This part holds a plasma torch's 22 mm lead out to the left of a robot's elbow, so that it hangs clear of the moving arm. Taking x forward from the elbow axis and y left from the casing's middle, it stands on a flat pad with two M6 threads, 10 mm deep, at x 66 and y ±34; a second pad from x 135 onward must stay free for the customer. The lead's clip is fixed by one M5 screw at x 8, y 150, which puts the lead at about y 169, where it may pull up or down with 100 N; 500 a year, in a workshop with metal dust.

Everything lies in one plane, so a flat plate does the job without a bend or weld. It is laser cut from 8 mm 6061-T6, tapped, tumbled and painted.

A strip 52 mm wide lies over the two bolts, and from its left end an arm about 37 mm wide slants back to the clip. The worst section runs through the left bolt hole. There 52 mm of width remains, and the lead pulls 135 mm away: 100 × 135 / (52 × 8² / 6) = 24 MPa, low for this alloy even with a lead that swings all day.

Eight millimetres also gives the M5 clip screw a full thread without a nut, and an M6 × 16 bolt still enters the pad by 8 mm. The front edge stops at x 96, 39 mm short of the customer's pad. Inside and outside corners have a 6 mm radius.

The part in CadQuery (millimetres):

```python
"""Lead bracket."""

import cadquery as cq

CLEAR = {3: 3.4, 4: 4.5, 5: 5.5, 6: 6.6, 8: 9, 10: 11, 12: 13.5, 16: 18}
PADS_X = (66, 148)
LEAD_CLIP_AT = (8, 150)

result = (
    cq.Workplane("XY")
    .polyline([(44, -92), (96, -92), (96, 90), (52, 90), (22, 162), (-8, 162), (-8, 130), (44, 20)])
    .close()
    .extrude(8)
    .edges("|Z")
    .fillet(6)
    .faces(">Z")
    .workplane(origin=(0, 0, 0))
    .pushPoints([(PADS_X[0], y) for y in (-34, 34)])
    .hole(CLEAR[6])
    .faces(">Z")
    .workplane(origin=(0, 0, 0))
    .pushPoints([LEAD_CLIP_AT])
    .hole(5)
)
```
